Long compression springs start a satellite's boom on its way. Each spring needs something inside it to keep it straight and to lead the plate that it pushes.

- Two bulkheads face each other 246 mm apart. Each has a counterbored hole for an M4 cap screw, which reaches 6.5 mm past the bulkhead's face.
- The spring is 7.5 mm inside, 334 mm long when free, and presses with up to 30 N.
- The plate slides 100 mm. Its hole is 6.8 mm, and it must float by at least 0.5 mm, since rollers elsewhere guide the boom.
- It works once in vacuum, after months of storage, without oil.
- The bulkheads must stay parallel.

Yearly need: 24.

Float limits the diameter to 6.3 and the M4 thread needs metal round it. Bright bar of 6 meets both: the plate floats by 0.8, and 1 mm of wall is left round the thread. A 5 mm rod would leave half that.

A free spring of 334 on a 7.5 bore would buckle. With this rod inside it can lean by only 0.75 to either side.

I saw the rod 1 mm over length and face both ends in the lathe to 246, the rods of one boom within 0.05 of each other, so that its two square ends set the distance between the bulkheads and keep them parallel; a saw cut alone is neither square nor exact enough for that. I tap each end M4, 9 deep, for the 6.5 that the screw reaches in. Bright stainless bar is smooth as drawn and does not rust in storage, so the sliding length needs no machining. A dry film takes the place of oil, which vacuum would draw off.

The model, in build123d:

```python
"""Guide rod."""

from functools import cache
from build123d import *

PITCH = {3: 0.5, 4: 0.7, 5: 0.8, 6: 1, 6.35: 0.907, 8: 1.25, 10: 1, 12: 1}  # M10 and M12 are fine threads, 6.35 is 1/4-28 UNF
BULKHEAD_T = 10
REAR_R = 124
FRONT_R = 380
CAN_R = REAR_R + BULKHEAD_T
GUIDE_D = 6
GUIDE_L = FRONT_R - CAN_R
UP, DOWN = (Align.CENTER, Align.CENTER, Align.MIN), (Align.CENTER, Align.CENTER, Align.MAX)
FLIP = Rot(180, 0, 0)


def drill(places, d, depth):
    with Locations(*places):
        Cylinder(d / 2, depth, align=DOWN, mode=Mode.SUBTRACT)


def tap(places, m, depth):
    """A thread, and its core hole three pitches deeper."""
    drill(places, m, depth)
    drill(places, m - PITCH[m], depth + 3 * PITCH[m])


@cache
def make_guide_rod():
    with BuildPart() as rod:
        Cylinder(GUIDE_D / 2, GUIDE_L, align=UP)
        tap([FLIP, Pos(0, 0, GUIDE_L)], 4, 9)
    return rod.part


result = make_guide_rod()
```
